To teach a welding robot, a small laser diode on each side of the scan head throws a cross onto the work. Design the piece that holds and aims one diode.
1. Diode: 8.94 mm across, 21 mm long. It must turn about its own axis until the cross lies square, then be locked.
2. Datum: the flat floor of a downward-open pocket, 26 mm across and 12 mm deep, on the pocket's axis. The diode's axis crosses the pocket's axis 4.5 mm below the floor and leans 11.9°, its beam heading toward the head's middle.
3. Aim must be adjustable by 1.5° each way, from below, and hold on a moving robot.
4. The floor has M2.5 threads on radius 9.5 mm, the first on the side away from the head's middle, then every 120°. A rubber ring, 11 mm bore and 2 mm cord, may lie against it.
5. 400 a year.

Three screws pulling against a rubber ring tilt a disc in any direction without a hinge, so the mount is a plain disc, 25 mm across and 6 mm thick. It is turned from 6061 and drilled.

At middle aim its upper face hangs 1.5 mm under the floor, which squeezes the 2 mm ring by a quarter. A tilt of 1.5° moves the screws by 9.5 × tan 1.5° = 0.25 mm, which the ring follows. The screw holes are 2.9 mm wide, so the screws don't bind when the disc leans. The ring's push alone won't keep them from working loose on a moving robot, so they are set with a low-outgassing threadlocker.

The 9 mm bore gives the diode 0.06 mm of play to turn in. It is drilled at 11.9°, so the screws only correct errors and don't make the whole angle. An M3 thread enters from the rim, square to the lean and between two of the screw holes. Its set screw locks the diode once the cross is turned. The pocket's wall covers the rim, so this is done before the disc goes in: screw it to a plate with the same three threads and a 9 mm hole in the middle for the diode's lead, turn the diode until the cross lies square, and tighten the set screw, which gets the same threadlocker. The disc has 0.5 mm of room all round in the pocket.

The part in FreeCAD (millimetres):

```python
"""Pointer mount. The diode is turned in it until its cross lies square, and locked by a set screw.

The origin is the disc's middle, on the pocket's axis and 4.5 mm below its floor at middle aim.
z points up to the floor, x away from the head's middle.
"""

import math
import FreeCAD as App
import Part
from FreeCAD import Vector


def polar(radius, angle):
    return (radius * math.cos(math.radians(angle)), radius * math.sin(math.radians(angle)))


def circle_of(radius, count):
    return [polar(radius, 360 * k / count) for k in range(count)]


CLEARANCE = {2: 2.4, 2.5: 2.9, 3: 3.4, 4: 4.5, 5: 5.5, 6: 6.6, 8: 9}
FOCUS_Z = -541
TEACH_H = 34
PLATE_AT = (100, 4)
POINTER_AT = (103, PLATE_AT[1])
POINTER_HOOD_H = 17
POINTER_TILT = math.degrees(math.atan2(math.hypot(*POINTER_AT), -TEACH_H - POINTER_HOOD_H - FOCUS_Z))
DIODE = (9, 21)
MOUNT_D = 25
MOUNT_T = 6
AIM_R = 9.5

DIODE_AXIS = App.Rotation(Vector(0, 1, 0), POINTER_TILT).multVec(Vector(0, 0, 1))  # in its mount

mount = Part.makeCylinder(MOUNT_D / 2, MOUNT_T, Vector(0, 0, -MOUNT_T / 2))
mount = mount.makeChamfer(0.3, [e for e in mount.Edges if isinstance(e.Curve, Part.Circle)])

diode_hole = Part.makeCylinder(DIODE[0] / 2, 2 * MOUNT_T, DIODE_AXIS * -MOUNT_T, DIODE_AXIS)
aim_holes = [
    Part.makeCylinder(CLEARANCE[2.5] / 2, MOUNT_T + 2, Vector(x, y, -MOUNT_T / 2 - 1))
    for x, y in circle_of(AIM_R, 3)
]
# The set screw's hole runs from the rim into the diode's
screw_hole = Part.makeCylinder(3 / 2, MOUNT_D / 2 + 1, Vector(0, 0, 0), Vector(0, 1, 0))

for hole in [diode_hole, *aim_holes, screw_hole]:
    mount = mount.cut(hole)

result = mount
Part.show(result)
```
